Please design the floor of the rear electronics bay, above a robot's castors. Positions: (x from centreline, y from nose), mm.

It rests at z 152 on a wall's top edge, y 1052 to 1058, and on four M4 lugs at (±170, 1073) and (±170, 1229). Side plates stand at x ±240 and the rear wall at y 1244. The castor beam rises to z 144 below.

It carries, all on M4 screws that reach 4 mm below the feet they hold:
- terminal blocks at (-175 and 205, 1120), holes ±26 in x
- safety controller at (-65, 1116), holes ±70
- two converter straps at x 47 and 143, y 1118 ±35
- six cable saddles at y 1068, x -210, -135, -65, 5, 75, 140

A circuit board needs five M3 standoffs: (-130, 1198), (10, 1198), (-130, 1235), (-60, 1235), (10, 1235). Cooling air mustn't escape round the edge. Equipment: about 1.5 kg.

With only 1.5 kg to carry and four lugs under it, a flat sheet is stiff enough. I use 4 mm 5052 aluminium, laser-cut, drilled, tapped and powder coated. It weighs about 1 kg; steel of that thickness would weigh nearly 3.

Sixteen M4 holes are tapped directly in the sheet. Screws that reach 4 mm in then end flush with the underside, so nothing hangs toward the castor beam 8 mm below. The board's standoffs are pressed into five 4.2 holes, which this soft alloy allows.

The plate measures 476 x 189. It stops 2 mm short of the side plates and the rear wall, so it can be put in without scraping, and a 3 mm foam strip squeezed into that gap stops the air along these three edges. At the front it lies 5 mm over the wall's top edge, which closes that side. The rear corners are rounded by 10 and the front ones by 5. At each rear corner the gap to the square corner of the walls thus opens to 7 mm, and the strip alone leaves a hole about 4 mm wide where air would escape. Square corners would touch a 4 mm fillet weld between the walls, so I keep the rounding and have both holes filled with silicone sealant once the plate is screwed down. It must be a neutral-curing one, as the acid from the common kind corrodes copper contacts. Whoever takes the plate out cuts the sealant and renews it afterwards. The model below has only the plate: the foam strip and the sealant are added at assembly.

The model, in CadQuery:

```python
"""Electronics plate. x and y are the brief's; the top face lies at z = 0, which is z 156 in the brief."""

import cadquery as cq

LENGTH = 1440
DECK_DEPTH = 190
WALL_T = 6
WALL_OUT = 246
WALL_IN = WALL_OUT - WALL_T
BELLY_Z, FLOOR_T = 22, 4
FLOOR_Z = BELLY_Z + FLOOR_T
TAIL_Y = LENGTH - DECK_DEPTH
CASTER_WALL_Y, CASTER_WALL_TOP = 1052, 152
LUG_HOLE = 15
CLEAR = {3: 3.4, 4: 4.5, 5: 5.5, 6: 6.6, 8: 9, 10: 11, 14: 15.5}  # ISO 273 clearance holes
BAY_GAP = 2
CLINCH_D = 4.2
AXLE_Y = 415
WELL_Y = (CASTER_WALL_Y + WALL_T, TAIL_Y - WALL_T)
BAY_TIES = [(x, 1068) for x in (-210, -135, -65, 5, 75, 140)]
PLATE_T = 4
MOUNT_H = 15
COMPUTER_Y = 270
COMPUTER_Z = FLOOR_Z + MOUNT_H + PLATE_T
TRAY_Z = 139
BAY_Z = CASTER_WALL_TOP + PLATE_T
BAY_SCREWS = [(x, y) for x in (-170, 170) for y in (WELL_Y[0] + LUG_HOLE, WELL_Y[1] - LUG_HOLE)]
CONVERTER_AT = (86, 1118)
STRAP_X = (47, 143)
STRAP_SCREW_Y = 35
INTERFACE_AT = (-60, 1210)
INTERFACE_HOLES = [(-70, -12), (70, -12), (-70, 25), (0, 25), (70, 25)]
EAR = 10
UP = (0, 0, 1)
FORWARD = (0, -1, 0)
UNITS = {
    "Servo controller": ((110, 70, 28), (-25, 25), FORWARD, {"power": (-45, 14, 13), "safety": (-30, 14, 9), "can in": (-15, 14, 9), "can out": (0, 14, 9), "brake": (15, 14, 8),
                                                            "encoder": (30, 14, 9), "motor": (45, 14, 13)}),
    "Computer": ((130, 100, 50), (-38, 38), UP, {"supply": (-50, 35, 9), "can": (-25, 35, 9), "inertial": (0, 35, 8), "camera": (25, 35, 9), "network": (50, 35, 9)}),
    "Network switch": ((60, 90, 30), (0,), UP, {"supply": (15, 30, 9), "computer": (-15, 30, 9), "radio": (-15, 5, 9), "safety": (15, 5, 9), "front": (15, -20, 9),
                                                "rear": (-15, -20, 9)}),
    "Radio": ((60, 90, 28), (0,), UP, {"supply": (-15, 25, 9), "network": (15, 25, 9), "front": (-15, -20, 7), "rear": (15, -20, 7)}),
    "Inertial sensor": ((24, 24, 14), (0,), UP, {"data": (0, 0, 8)}),
    "Computer supply": ((50, 70, 25), (0,), UP, {"in": (0, 20, 10), "computer": (15, -20, 9), "switch": (0, -20, 9), "radio": (-15, -20, 9)}),
    "Contactor": ((60, 50, 45), (0,), UP, {"line": (-20, 15, 13), "charge": (0, 15, 13), "tap": (20, 15, 9), "load": (-15, -10, 13), "coil": (5, -10, 8),
                                          "feedback": (20, -10, 8)}),
    "Fuse holder": ((60, 26, 24), (0,), UP, {"in": (-20, 0, 13), "out": (20, 0, 13)}),
    "Branch fuse holder": ((34, 16, 20), (0,), UP, {"in": (-9, 0, 8), "out": (9, 0, 8)}),
    "Charge fuse holder": ((38, 20, 22), (0,), UP, {"in": (-10, 0, 12), "out": (10, 0, 12)}),
    "Charge diode": ((34, 44, 22), (0,), UP, {"in": (0, -10, 12), "out": (0, 10, 12)}),
    "Distribution block": ((42, 42, 55), (0,), FORWARD, {k: (15 * (k % 3 - 1), 12 + 15 * (k // 3), 11) for k in range(8)}),
    "Safety controller": ((130, 50, 36), (0,), FORWARD, {k: (14 * (k % 9 - 4), 12 + 15 * (k // 9), 9) for k in range(18)}),
}
UNIT_PLACES = {  # unit, middle of its foot
    "left controller": ("Servo controller", (95, AXLE_Y, TRAY_Z)), "right controller": ("Servo controller", (-40, AXLE_Y, TRAY_Z)),
    "computer supply": ("Computer supply", (-150, AXLE_Y, TRAY_Z)),
    "computer": ("Computer", (0, COMPUTER_Y, COMPUTER_Z)), "switch": ("Network switch", (130, COMPUTER_Y, COMPUTER_Z)), "radio": ("Radio", (-130, COMPUTER_Y, COMPUTER_Z)),
    "inertial sensor": ("Inertial sensor", (-160, 345, FLOOR_Z)), "lift controller": ("Servo controller", (0, 1005, FLOOR_Z)),
    "drive contactor": ("Contactor", (-155, 1015, FLOOR_Z)), "charge contactor": ("Contactor", (-155, 920, FLOOR_Z)), "fuse": ("Fuse holder", (-155, 965, FLOOR_Z)),
    "charge fuse": ("Charge fuse holder", (-85, 955, FLOOR_Z)), "charge diode": ("Charge diode", (-85, 918, FLOOR_Z)), "converter fuse": ("Branch fuse holder", (90, 945, FLOOR_Z)),
    "bus block": ("Distribution block", (-175, 1120, BAY_Z)), "24 V block": ("Distribution block", (205, 1120, BAY_Z)),
    "safety controller": ("Safety controller", (-65, 1116, BAY_Z)),
}


def both(half):
    return (-half, half)


def ear_screws(unit):
    (length, _, _), places = UNITS[unit][:2]
    return [(x, y) for x in both((length + EAR) / 2) for y in places]


def unit_screws(z):
    """The screws of all boxed units that stand at one height."""
    return [(at[0] + x, at[1] + y) for unit, at in UNIT_PLACES.values() if at[2] == z for x, y in ear_screws(unit)]


STRAP_SCREWS = [(x, CONVERTER_AT[1] + y) for x in STRAP_X for y in both(STRAP_SCREW_Y)]
INTERFACE_STANDOFFS = [(INTERFACE_AT[0] + x, INTERFACE_AT[1] + y) for x, y in INTERFACE_HOLES]

side = WALL_IN - BAY_GAP
front, rear = CASTER_WALL_Y + 1, WELL_Y[1] - BAY_GAP

plate = (
    cq.Workplane("XY", origin=(0, front, -PLATE_T))
    .box(2 * side, rear - front, PLATE_T, centered=(True, False, False))
    .edges("|Z and <Y").fillet(WALL_T - 1)
    .edges("|Z and >Y").fillet(10)  # sealant fills the gaps at the rear corners
    .faces(">Z").workplane(origin=(0, 0, 0))
    .pushPoints(BAY_SCREWS).hole(CLEAR[4])
    .pushPoints(unit_screws(BAY_Z) + STRAP_SCREWS + BAY_TIES).hole(4)
    .pushPoints(INTERFACE_STANDOFFS).hole(CLINCH_D)
)

result = plate
```
